- Covers an upright rear corner of a sheet-metal box on a rover.
- Two walls of 1.5 mm sheet meet there over a 20 mm square steel post. Each stops flush with the post's edge, so a notch stays open between them.
- Each wall has three 3.3 mm holes on the post's centreline, 10 mm from its upright edge: one at mid-height and one 65 mm above and below it.
- The walls are 240 mm high.
- Other rivet heads on the walls leave 45 mm free from the corner.
- Hands touch this corner when the rover is pushed.
- Two a year, left and right alike if possible.

A stock angle fits a square corner as it comes. I use 30 x 30 x 2 mm 6063-T6, sawn to the walls' 240 mm, so that it closes the notch from top to bottom. The 30 mm legs end well before the neighbouring rivets.

Each leg has three 3.3 mm holes at 65 mm pitch. They stand 2 + 1.5 + 10 = 13.5 mm from the angle's outer corner, which puts them on the post's centreline, so one 3.2 mm rivet holds angle, wall and post together. Both legs are drilled alike, so the same piece turned round serves the other corner.

The holes are drilled in a jig. Tumbling takes the burrs off the ends that hands will meet, and the metal stays bare.

CAD program (CadQuery, mm):

```python
"""Rear angle."""

import cadquery as cq


def row(count, pitch):
    return [(k - (count - 1) / 2) * pitch for k in range(count)]


SHEET = 1.5
SMALL_RIVET_HOLE = 3.3
DECK_Z = 434
BOX_TOP_Z = 674
BOX = 20
WALL_HEIGHT = BOX_TOP_Z - DECK_Z
CORNER_RIVETS = row(3, 65)
CORNER_LEG, CORNER_WALL = 30, 2


def angle_bar(w, h, wall, length):
    """A sawn angle along x from 0, with its corner on the axis and its legs along +y and +z."""
    return (
        cq.Workplane("YZ")
        .polyline([(0, 0), (w, 0), (w, wall), (wall, wall), (wall, h), (0, h)])
        .close()
        .extrude(length)
    )


inset = CORNER_WALL + SHEET + BOX / 2
rivets = [(WALL_HEIGHT / 2 + z, inset) for z in CORNER_RIVETS]

upright_holes = cq.Workplane("XZ").pushPoints(rivets).circle(SMALL_RIVET_HOLE / 2).extrude(-CORNER_WALL)
flat_holes = cq.Workplane("XY").pushPoints(rivets).circle(SMALL_RIVET_HOLE / 2).extrude(CORNER_WALL)

result = (
    angle_bar(CORNER_LEG, CORNER_LEG, CORNER_WALL, WALL_HEIGHT)
    .cut(upright_holes)
    .cut(flat_holes)
)
```
